The base part of a 49 g toy quadcopter; everything else mounts on it. Datum: floor, body centre; nose toward -y.

- Four motors, 7 x 16, at x ±25, y ±25, tops at z 42.9. Two 0.6 mm leads leave each at the bottom and run to the body. Motors need cooling air.
- Caps sit on the motor mounts at z 37.6, 10.4 across, each held by two loops that catch 2.3 lower.
- A 4 mm axle along x at z 29.5, 600 rpm. A cover, octagonal and 44 across flats, closes its upper half there. Four loops hold it, at (-6.3, 22), (-22, -6.3), (6.3, -22) and (22, 6.3), and catch 2.3 lower.
- The hoop motor, 7 x 14, lies along x at y -9.4, z 33.5 and turns the axle. Its rear end, at x -14.4, needs a rest and a stop.
- Cell 23 x 10.5 x 32.5, slid in from behind under a deck at z 14.2, released by hand. Its socket, 6 x 4.4 and 7 wide over the barbs, goes in from behind too, on top of the deck (z 15.1) at x -6.3.
- Deck screws at (14.6, 4.8) and (-14.6, -4.8), z 20.4. Circuit board at z 39 on (13.6, ±8.4) and (-15.4, 4.2).
- Axle knocks push the two right board supports toward +x at z 24.2.
- 3 mm lamps facing forward at z 22.5 and 29.5.
- Falls of 0.5 m. Moulds: two slides at most.
- 100,000 a year.

One ABS moulding replaces a body, four arms, four legs and a battery box, which the volume pays for. The cavity forms the outside from below and the core the inside. The two slides go where nothing else can reach: the nose lamp's seat and the battery's mouth.

The arms are channels, open on top and about 1.9 mm wide, so the core hollows them and the leads lie in them. Each pod grips its can at 6.96 mm over only 2.2 mm of length, to keep the push-in force low. Three ribs carry and guide the can, and eight slots let air past it.

The bay's floor has a tongue with a 1.8 mm catch, about 13.4 mm from its root. Bending it clear strains the 0.92 mm floor by 1.5 × 0.92 × 1.8 / 13.4² = 1.4%, which ABS takes repeatedly.

Gussets tie the two right board posts to the wall, where the axle's knocks arrive. The legs are hollow, for weight and even walls.

CAD program (FreeCAD, mm):

```python
"""Frame."""

import math
import FreeCAD as App
import Part
from FreeCAD import Vector

WALL = 0.92
SHELL = 1.03
DRAFT = 0.6
AXLE_Z = 29.5                               # also the seam of frame and cover
PILOT_D = 0.95
PILOT_DEPTH = 5
WINDOW_DROP = 2.3
BARB_W, BARB_OUT, BARB_LAND, BARB_PLAY = 1.9, 0.6, 0.3, (0.06, 0.18)      # play under the barb, at its root and its tip
BODY_BARB_OUT = 0.48
LAND_DROP = WINDOW_DROP - BARB_PLAY[1] - BARB_LAND / 2
MOTOR_D = 7
MOTOR_L = 16
HOOP_MOTOR_L = 14                           # coreless 714
MOTOR_SEAT_D = 6.96
MOTOR_GRIP = 2.2
BODY_R, KNEE_Z, BELLY_R, BELLY_Z = 22, 20.4, 16.4, 14.8      # R: centre to flat of the octagon
TOP_Z = 44
BODY_LATCH = 6.3                            # from the middle of each square face
COLLAR_D, COLLAR_OUT, BEARING_D = 6.8, 2.6, 4.2
NOSE_Z, NOSE_D, NOSE_OUT, NOSE_CUP_D = 22.5, 7.4, 1.6, 5.2
LAMP_D = 3
LAMP_FLANGE_D = 3.8
LAMP_FLANGE_T = 1
HEADLAMP_Y, NOSE_LAMP_Y = -22.7, -20.7      # fronts of the flanges
BAY_W, BAY_FRONT, BAY_REAR, BAY_Z, BAY_CORNER, BAY_EDGE = 25.7, -19.4, 18, 2, 3, 2.4
BAY_SLOT_W, BAY_SLOT_TOP, WINDOW_TOP, FRONT_SLOT_PITCH, SIDE_SLOT_PITCH = 3.3, 12.2, 11.5, 6.3, 7.2
BATTERY_L = 32.5
BATTERY_FRONT = -17.3
FRONT_SLOT_WRAP, SIDE_SLOT_WRAP, PIP_D, PIP_H, PIP_Z = 4.4, 3.2, 1.3, 0.2, 10.2
CATCH_W, CATCH_L, CATCH_H, CATCH_TAB, CATCH_DIP, MOUTH_Y = 9, 16, 1.8, 5, 0.8, 16.6
SOCKET_W = 6
SOCKET_H = 4.4
SOCKET_X = -6.3
SOCKET_BARB = 0.5
ROTOR_XY = 25
POD_AT = ROTOR_XY * math.sqrt(2)
POD_D, POD_Z, POD_TOP, CAP_TOP = 10.4, 22.5, 37.6, 43.8
POD_SLOTS, POD_SLOT_W, POD_SLOT_TOP = 10, 1.45, 33.5
POD_SLOT_ROOT_W, POD_FLOOR = 0.95, 2.2      # the slots narrow toward the leg, and leave it webs 1 wide and as deep as the floor
LEG_TOP_D, LEG_FOOT_D, FOOT_EDGE = 6, 5.5, 1.6
ARM_W, CHANNEL_W, GUSSET_REACH, GUSSET_Z = 4.2, 2.05, 4.6, 11
ARM_TOP = ((21.3, 29), (24, 28.2), (27, 29.4), (29.3, 32.2), (30.6, 35.8))   # radius, height
MOTOR_TOP = CAP_TOP - WALL
END_PLAY = 0.15
MOTOR_AT = (-9.4, 4)
MOTOR_X = -0.4
STRUT_Z = 24.2
DECK_Z = 14.2
DECK_SCREW = (14.6, 4.8)
EAR_Z = 20.4
BOARD_Z = 39
POST_D = 3
POSTS = ((13.6, 8.4), (13.6, -8.4), (-15.4, 4.2))


def slope(height, degrees=DRAFT):
    return height * math.tan(math.radians(degrees))


def pos(x, y, z):
    return App.Placement(Vector(x, y, z), App.Rotation())


def rot(angle):
    return App.Placement(Vector(0, 0, 0), App.Rotation(Vector(0, 0, 1), angle))


def placed(shape, placement):
    return shape.transformed(placement.toMatrix())


DECK_TOP = DECK_Z + WALL
BODY_LATCHES = [rot(turn) * pos(-BODY_LATCH, BODY_R, AXLE_Z) for turn in (0, 90, 180, 270)]
POD_PLACES = [rot(turn) * pos(POD_AT, 0, 0) for turn in (45, 135, 225, 315)]
POD_LATCHES = [pod * rot(turn) * pos(0, POD_D / 2, POD_TOP) for pod in POD_PLACES for turn in (0, 180)]


def post(d, z0, z1, at=(0, 0), draft=DRAFT):
    """A round boss or core pin, d across at its free end z1 and growing by the draft toward z0."""
    height = abs(z1 - z0)
    base = Vector(at[0], at[1], min(z0, z1))
    if not draft:
        return Part.makeCylinder(d / 2, height, base)
    root, end = d / 2 + slope(height, draft), d / 2
    if z1 > z0:
        return Part.makeCone(root, end, height, base)
    return Part.makeCone(end, root, height, base)


def rod(d, z0, z1, at=(0, 0)):
    return post(d, z0, z1, at, 0)


def rib(xs, ys, z0, z1, draft=DRAFT):
    """A block that spans xs and ys at its free end z1 and grows by the draft toward z0."""
    (low, g0), (high, g1) = sorted(((z0, slope(abs(z1 - z0), draft)), (z1, 0)))
    x, y = (xs[1] - xs[0]) / 2, (ys[1] - ys[0]) / 2
    made = Part.makeWedge(-x - g0, low, -y - g0, -y - g1, -x - g1,
                          x + g0, high, y + g0, y + g1, x + g1)
    made.rotate(Vector(0, 0, 0), Vector(1, 0, 0), 90)       # a wedge tapers along y
    made.translate(Vector(sum(xs) / 2, sum(ys) / 2, 0))
    return made


def span(width, middle=0):
    return middle - width / 2, middle + width / 2


def along_x(solid, z=0):
    """Lays a round solid that is built along z along x."""
    return placed(solid, App.Placement(Vector(0, 0, z), App.Rotation(Vector(0, 1, 0), 90)))


def to_front(solid, z):
    """Lays a solid that is built along z toward the nose."""
    return placed(solid, App.Placement(Vector(0, 0, z), App.Rotation(Vector(1, 0, 0), 90)))


def polygon(points):
    return Part.makePolygon(points + points[:1])


def plate_xz(profile, reach, y=0):
    """A polygon of x and z, extruded by reach to both sides of y."""
    outline = polygon([Vector(x, y - reach, z) for x, z in profile])
    return Part.Face(outline).extrude(Vector(0, 2 * reach, 0))


def plate_yz(profile, reach):
    """A polygon of y and z, extruded by reach to both sides of the middle."""
    outline = polygon([Vector(-reach, y, z) for y, z in profile])
    return Part.Face(outline).extrude(Vector(2 * reach, 0, 0))


def octagons(*levels):
    wires = []
    for z, across in levels:
        r = across / math.cos(math.radians(22.5))
        angles = [math.radians(22.5 + 45 * k) for k in range(8)]
        wires.append(polygon([Vector(r * math.cos(a), r * math.sin(a), z) for a in angles]))
    return Part.makeLoft(wires, True, True)


def pilot(top, at, depth=PILOT_DEPTH):
    """A cored hole for a tapping screw, with its lead-in."""
    hole = post(PILOT_D - slope(depth, 0.7), top, top - depth, at, 0.7)
    return hole.fuse(post(PILOT_D, top, top - 0.2, at, 40))


def arch(width, z0, z1, reach, draft=DRAFT):
    """A slot with a round end at z1, open and wider at z0, that runs along x over reach."""
    crown = width / 2 - slope(z1 - z0, draft)
    x = reach[0]
    left, right = Vector(x, -crown, z1 - crown), Vector(x, crown, z1 - crown)
    sides = Part.makePolygon([left, Vector(x, -width / 2, z0), Vector(x, width / 2, z0), right])
    end = Part.Arc(right, Vector(x, 0, z1), left).toShape()
    return Part.Face(Part.Wire(sides.Edges + [end])).extrude(Vector(reach[1] - reach[0], 0, 0))


def barb(out=BARB_OUT):
    """The ramp that a loop latch rides over, in the loop's own frame."""
    root, tip = (play - WINDOW_DROP for play in BARB_PLAY)
    return plate_yz([(-0.6, root), (-0.1, root), (out, tip), (out, tip + BARB_LAND), (-0.1, -0.1), (-0.6, -0.1)], BARB_W / 2)


def collars():
    """Half collars on the seam, for the axle on both sides and the headlamp."""
    made = Part.makeCylinder(COLLAR_D / 2, COLLAR_OUT + 0.5, Vector(BODY_R - 0.5, 0, 0), Vector(1, 0, 0))
    made = made.makeFillet(0.6, [e for e in made.Edges if e.CenterOfMass.x > BODY_R + COLLAR_OUT - 0.01])
    made = made.common(Part.makeBox(10, 10, 5, Vector(BODY_R - 5, -5, -5)))
    return [placed(made, pos(0, 0, AXLE_Z) * rot(turn)) for turn in (0, 180, 270)]


def seam_bores():
    """The axle's bearings and the headlamp's seat."""
    far = BODY_R + COLLAR_OUT + 1
    return [along_x(rod(BEARING_D, BODY_R - 1.5, far), AXLE_Z), along_x(rod(BEARING_D, -far, -BODY_R + 1.5), AXLE_Z),
            to_front(rod(LAMP_D + 0.2, BODY_R - 1.5, far), AXLE_Z), to_front(rod(BEARING_D + 0.4, BODY_R + COLLAR_OUT - 1, far), AXLE_Z),
            to_front(rod(LAMP_FLANGE_D + 0.15, -HEADLAMP_Y - LAMP_FLANGE_T - 0.05, -HEADLAMP_Y + 0.05), AXLE_Z)]


def nose_bores():
    far = BODY_R + NOSE_OUT + 1
    return [to_front(rod(LAMP_D - 0.04, -NOSE_LAMP_Y - 0.3, far), NOSE_Z), to_front(rod(NOSE_CUP_D, BODY_R + 0.8, far), NOSE_Z)]


def tub(inset=0):
    knee = BODY_R - slope(AXLE_Z - KNEE_Z, 1)
    return octagons((BELLY_Z + inset, BELLY_R - 0.46 * inset), (KNEE_Z + 0.46 * inset, knee - inset), (AXLE_Z, BODY_R - inset))


def bay(inset=0):
    top, bottom = KNEE_Z + 0.6, BAY_Z + inset
    cx, cy = BAY_W / 2 - BAY_CORNER, BAY_FRONT + BAY_CORNER      # axes of the front corners
    rings, faces = [], []
    for z, shrink in ((top, inset), (bottom, inset + slope(top - bottom))):
        x, front, rear = BAY_W / 2 - shrink, BAY_FRONT + shrink, BAY_REAR - shrink
        ring = [Vector(cx, front, z), Vector(x, cy, z), Vector(x, rear, z),
                Vector(-x, rear, z), Vector(-x, cy, z), Vector(-cx, front, z)]
        bow = (BAY_CORNER - shrink) * math.sqrt(0.5)
        right = Part.Arc(ring[0], Vector(cx + bow, cy - bow, z), ring[1]).toShape()
        left = Part.Arc(ring[4], Vector(-cx - bow, cy - bow, z), ring[5]).toShape()
        edges = [right] + Part.makePolygon(ring[1:5]).Edges + [left, Part.makeLine(ring[5], ring[0])]
        faces.append(Part.Face(Part.Wire(edges)))
        rings.append(ring)
    a, b = rings
    for i, j in ((1, 2), (2, 3), (3, 4), (5, 0)):
        faces.append(Part.Face(polygon([a[i], a[j], b[j], b[i]])))
    for i, x in ((0, cx), (4, -cx)):
        faces.append(Part.makeLine(a[i], b[i]).revolve(Vector(x, cy, 0), Vector(0, 0, 1), 90))
    made = Part.Solid(Part.Shell(faces))
    edges = [e for e in made.Edges if e.CenterOfMass.z < bottom + 0.01 and e.CenterOfMass.y < BAY_REAR - 5]
    return made.makeFillet(BAY_EDGE - inset, edges)


def bay_slots():
    """Vents that wrap round the bay's lower edges, and the two slits beside the battery catch."""
    def vent(wrap):
        return arch(BAY_SLOT_W + 0.3, BAY_Z - 1, BAY_SLOT_TOP, (-wrap, 1), 1).common(
            rib((0.7 - wrap, 5), (-5, 5), BAY_Z - 1, BAY_SLOT_TOP + 1, 3))

    front = pos(0, BAY_FRONT, 0) * rot(-90)
    window = vent(FRONT_SLOT_WRAP).common(rib(span(12), span(10), 0, WINDOW_TOP, 0))
    side = vent(SIDE_SLOT_WRAP)
    slots = [placed(window, front * pos(0, k * FRONT_SLOT_PITCH, 0)) for k in (-1, 1)]
    slots += [placed(side, rot(turn) * pos(BAY_W / 2, k * SIDE_SLOT_PITCH, 0)) for turn in (0, 180) for k in (-1.5, -0.5, 0.5, 1.5)]
    middle = arch(BAY_SLOT_W + 0.3, BAY_Z - 1, BAY_SLOT_TOP, (-2, 1), 1)
    slots.append(placed(middle.common(rib((-1, 5), (-5, 5), BAY_Z - 1, BAY_SLOT_TOP + 1, 0.6)), front))
    slots.append(placed(vent(FRONT_SLOT_WRAP).common(rib(span(12), span(10), 0, BAY_Z + WALL + 0.4, 0)), front))
    return slots + [rib(span(1.2, k * (CATCH_W + 1.2) / 2), (BAY_REAR - CATCH_L, BAY_REAR + 1), BAY_Z - 1, BAY_Z + WALL, 3) for k in (-1, 1)]


def rear_openings():
    """The battery's mouth and the socket's window."""
    inner = BAY_W - 2 * WALL - 2 * slope(KNEE_Z - BAY_Z)
    floor = BAY_Z + WALL
    mouth = Part.makeBox(inner, 3, DECK_Z - floor, Vector(-inner / 2, MOUTH_Y, floor))
    edges = [e for e in mouth.Edges if e.CenterOfMass.z < floor + 0.01 and abs(e.CenterOfMass.x) > 1]
    mouth = mouth.makeFillet(BAY_EDGE - WALL + 0.1, edges)
    window = to_front(rib(span(SOCKET_W + 2 * SOCKET_BARB + 0.3, SOCKET_X), (DECK_Z - 1, DECK_TOP + SOCKET_H + 0.2), -BODY_R - 1, -MOUTH_Y, 1), 0)
    return [mouth, window]


def arm_side(far, y):
    """An arm seen from its side: a waisted top, and an underside that sweeps down to the body."""
    top = [Vector(x, y, z) for x, z in ARM_TOP]
    spline = Part.BSplineCurve()
    spline.interpolate(top)
    start, end = Vector(26.5, y, POD_Z), Vector(ARM_TOP[0][0], y, KNEE_Z + 0.2)
    outer = Part.makePolygon([top[-1], Vector(far, y, ARM_TOP[-1][1]), Vector(far, y, POD_Z), start])
    # the sweep leaves the pod's underside level
    run, drop = start.x - end.x, start.z - end.z
    radius, half = (run ** 2 + drop ** 2) / (2 * drop), math.atan2(drop, run)
    middle = Vector(start.x - radius * math.sin(half), y, start.z - radius * (1 - math.cos(half)))
    sweep = Part.Arc(start, middle, end).toShape()
    return Part.Face(Part.Wire([spline.toShape()] + outer.Edges + [sweep, Part.makeLine(end, top[0])]))


def turned(profile, edge):
    """Revolves a profile of radii and heights about the pod's axis, with its second corner rounded."""
    points = [Vector(POD_AT + r, 0, z) for r, z in profile]
    corner = points[1]
    a, b = (points[0] - corner).normalize(), (points[2] - corner).normalize()
    half = a.getAngle(b) / 2
    inward = (a + b).normalize()
    start, end = corner + a * (edge / math.tan(half)), corner + b * (edge / math.tan(half))
    middle = corner + inward * (edge / math.sin(half) - edge)
    rest = Part.makePolygon([end] + points[2:] + [points[0], start])
    outline = Part.Wire([Part.Arc(start, middle, end).toShape()] + rest.Edges)
    return Part.Face(outline).revolve(Vector(POD_AT, 0, 0), Vector(0, 0, 1), 360)


def arm():
    """Arm, gusset, motor pod and leg, along +x."""
    made = arm_side(POD_AT - 4, -ARM_W).extrude(Vector(0, 2 * ARM_W, 0))
    made = made.common(rib((15, 40), span(ARM_W - 2 * slope(POD_TOP - KNEE_Z)), POD_TOP, KNEE_Z))
    pod = turned([(0, 0), (LEG_FOOT_D / 2, 0), (LEG_TOP_D / 2, POD_Z), (POD_D / 2 - 0.15, POD_Z), (POD_D / 2, POD_TOP - LAND_DROP),
                  (POD_D / 2 - slope(LAND_DROP, 1), POD_TOP), (0, POD_TOP)], FOOT_EDGE)
    leg = POD_AT - LEG_TOP_D / 2
    gusset = plate_xz([(leg - GUSSET_REACH, POD_Z + 0.3), (leg + 0.5, GUSSET_Z - 0.6), (leg + 0.5, POD_Z + 0.3)], 2)
    gusset = gusset.common(rib((15, 40), span(WALL), POD_Z + 1, GUSSET_Z - 1))
    return made.fuse([pod, gusset])


def arm_room():
    """Lead channel, motor seat and the core of the leg, along +x."""
    floor, channel = POD_Z + POD_FLOOR, POD_Z + WALL
    seat, wall = MOTOR_SEAT_D / 2, POD_D / 2 - WALL - 0.08
    foot = MOTOR_TOP - MOTOR_L
    made = turned([(0, 1), (LEG_FOOT_D / 2 - WALL, 1), (LEG_TOP_D / 2 - WALL, floor), (seat - 0.09, floor),
                   (seat - slope(MOTOR_GRIP / 2), foot), (seat + slope(MOTOR_GRIP / 2), foot + MOTOR_GRIP),
                   (seat + 0.15, foot + MOTOR_GRIP + 0.4), (wall - 0.12, foot + MOTOR_GRIP + 0.4), (wall, POD_TOP), (0, POD_TOP)], 0.7)
    return made.fuse(rib((BODY_R - 2, POD_AT - 1), span(CHANNEL_W - 2 * slope(POD_TOP - channel)), POD_TOP, channel))


def pod_slots():
    """Cooling slots of one pod, about its own axis; the two beside the arm are left out."""
    slot = arch(POD_SLOT_W, POD_Z - 0.2, POD_SLOT_TOP, (2.5, POD_D / 2 + 0.3))
    inner, root, rim = LEG_TOP_D / 2 - 0.6, POD_SLOT_ROOT_W / 2 - 0.1, POD_SLOT_W / 2 + 0.15
    run, flare = POD_D / 2 - inner, rim - root
    side = math.hypot(run, flare)
    wires = []
    for z, inset in ((POD_Z - 0.3, 0), (POD_SLOT_TOP + 0.7, slope(POD_SLOT_TOP - POD_Z + 1))):
        x = POD_D / 2 + inset * (side - run) / flare
        narrow, wide = root - inset * side / run, rim - inset
        wires.append(polygon([Vector(inner, -narrow, z), Vector(x, -wide, z), Vector(POD_D, -wide, z),
                              Vector(POD_D, wide, z), Vector(x, wide, z), Vector(inner, narrow, z)]))
    slot = slot.common(Part.makeLoft(wires, True, True))
    slot = slot.cut(post(LEG_TOP_D + 0.04, POD_SLOT_TOP + 0.2, POD_Z - 0.4, draft=2.1))
    return [placed(slot, rot((k + 0.5) * 360 / POD_SLOTS)) for k in range(1 - POD_SLOTS // 2, POD_SLOTS // 2 - 1)]


def make_limb():
    limb = arm().cut(arm_room())
    # the motor stands on three ribs, which also guide its can
    guide = rib((2.4, 3.9), span(WALL), POD_Z + POD_FLOOR - 0.3, MOTOR_TOP - MOTOR_L)
    can, wall, seat_top = MOTOR_D / 2 + 0.01, POD_D / 2 - WALL / 2, MOTOR_TOP - MOTOR_L + MOTOR_GRIP
    guide = guide.fuse(plate_xz([(can + 0.1, MOTOR_TOP - MOTOR_L - 0.2), (can, seat_top), (can + 0.11, POD_TOP - 1), (wall - 0.3, POD_TOP - 0.2),
                                 (wall, POD_TOP - 0.2), (wall, MOTOR_TOP - MOTOR_L - 0.2)], 1))
    guide = guide.common(rib((0, POD_D), span(WALL - 0.1), POD_Z, POD_TOP, 1))
    limb = limb.fuse([placed(guide, pos(POD_AT, 0, 0) * rot(turn)) for turn in (0, 108, -108)])
    limb = limb.fuse(rib((23.3, 25), (0.35, 1.3), POD_Z + 0.5, ARM_TOP[1][1] - 0.1))      # keeps the leads to one side
    return limb.cut([placed(slot, pos(POD_AT, 0, 0)) for slot in pod_slots()])


def make_inside():
    """Board posts and deck bosses."""
    parts = [post(POST_D, BELLY_Z, BOARD_Z, at) for at in POSTS]
    parts += [post(POST_D, BELLY_Z, EAR_Z, (k * DECK_SCREW[0], k * DECK_SCREW[1]), 1.5) for k in (-1, 1)]
    parts.append(rib(span(WALL, (DECK_SCREW[0] + POSTS[0][0]) / 2), (DECK_SCREW[1] + 1, POSTS[0][1] - 1), BELLY_Z, EAR_Z - 0.5))
    for x, y in POSTS[:2]:      # gussets that back these posts against the axle's knocks
        gusset = plate_xz([(x, BELLY_Z), (BODY_R - SHELL, BELLY_Z), (BODY_R - SHELL, KNEE_Z), (x, STRUT_Z + WALL)], 2, y)
        parts.append(gusset.common(rib((0, BODY_R), span(WALL, y), BELLY_Z, STRUT_Z + WALL)))
    # carries the hoop motor's end, and keeps it from backing out
    stop, top, ledge = MOTOR_X - HOOP_MOTOR_L - END_PLAY, AXLE_Z + MOTOR_AT[1] - 1.4, AXLE_Z + MOTOR_AT[1] - MOTOR_D / 2 - 0.1
    holder = plate_xz([(stop + 1.6, BELLY_Z), (stop + 1.4, ledge), (stop + 0.03, ledge), (stop, top - 0.6), (stop - 0.6, top), (stop - 1.6, top),
                       (stop - 4.5, KNEE_Z), (stop - 4.5, BELLY_Z)], 2, MOTOR_AT[0])
    parts.append(holder.common(rib((-BODY_R, 0), span(WALL, MOTOR_AT[0]), BELLY_Z, top)))
    room = tub(WALL / 2).fuse(rib(span(60), span(60), AXLE_Z - 1, TOP_Z, 0))
    return parts[0].fuse(parts[1:]).common(room)


def make_frame():
    limb = make_limb()
    frame = tub().fuse([bay(), to_front(rod(NOSE_D, -BAY_FRONT - 0.5, BODY_R + NOSE_OUT), NOSE_Z)])
    frame = frame.fuse(to_front(rib(span(4.4), (NOSE_Z, AXLE_Z - 1), BODY_R - 0.6, BODY_R + NOSE_OUT - 0.3, 2), 0))       # joins the nose to the collar
    frame = frame.cut([tub(SHELL), bay(WALL)])
    channel = rib((BODY_R - 2, BODY_R + 1), span(CHANNEL_W - 2 * slope(POD_TOP - POD_Z - WALL)), POD_TOP, POD_Z + WALL)
    frame = frame.cut([placed(channel, rot(turn)) for turn in (45, 135, 225, 315)])
    frame = frame.fuse([placed(limb, rot(turn)) for turn in (45, 135, 225, 315)])
    frame = frame.fuse(make_inside())
    frame = frame.cut([pilot(BOARD_Z, at) for at in POSTS]
                      + [pilot(EAR_Z, (k * DECK_SCREW[0], k * DECK_SCREW[1]), PILOT_DEPTH - 0.5) for k in (-1, 1)])
    # battery stop and deck rest
    frame = frame.fuse(rib(span(BAY_SLOT_W + 2.2), (BAY_FRONT + 0.6, BATTERY_FRONT - 0.15), BAY_Z + 0.6, DECK_Z).common(bay(WALL / 2)))
    frame = frame.fuse(collars())
    frame = frame.cut(seam_bores() + nose_bores())
    frame = frame.cut(bay_slots() + rear_openings())
    frame = frame.fuse(to_front(post(PIP_D - 0.6, -BAY_FRONT - 1.2, -BAY_FRONT - 1 + PIP_H, draft=45), PIP_Z))
    # battery catch, and its release tab below the cell's way
    floor, face, end = BAY_Z + WALL, BATTERY_FRONT + BATTERY_L + 0.2, BAY_REAR + CATCH_TAB
    frame = frame.fuse(plate_yz([(face, BAY_Z), (BAY_REAR, BAY_Z), (BAY_REAR + 2, BAY_Z - CATCH_DIP), (end, BAY_Z - CATCH_DIP), (end, floor - CATCH_DIP),
                                 (BAY_REAR + 2, floor - CATCH_DIP), (BAY_REAR + 0.6, floor), (face + 0.6, floor + CATCH_H),
                                 (face + 0.05, floor + CATCH_H), (face, floor)], CATCH_W / 2 - 0.3))
    frame = frame.fuse([placed(barb(BODY_BARB_OUT), place) for place in BODY_LATCHES] + [placed(barb(), place) for place in POD_LATCHES])
    return frame.removeSplitter()


result = make_frame()
Part.show(result)
```
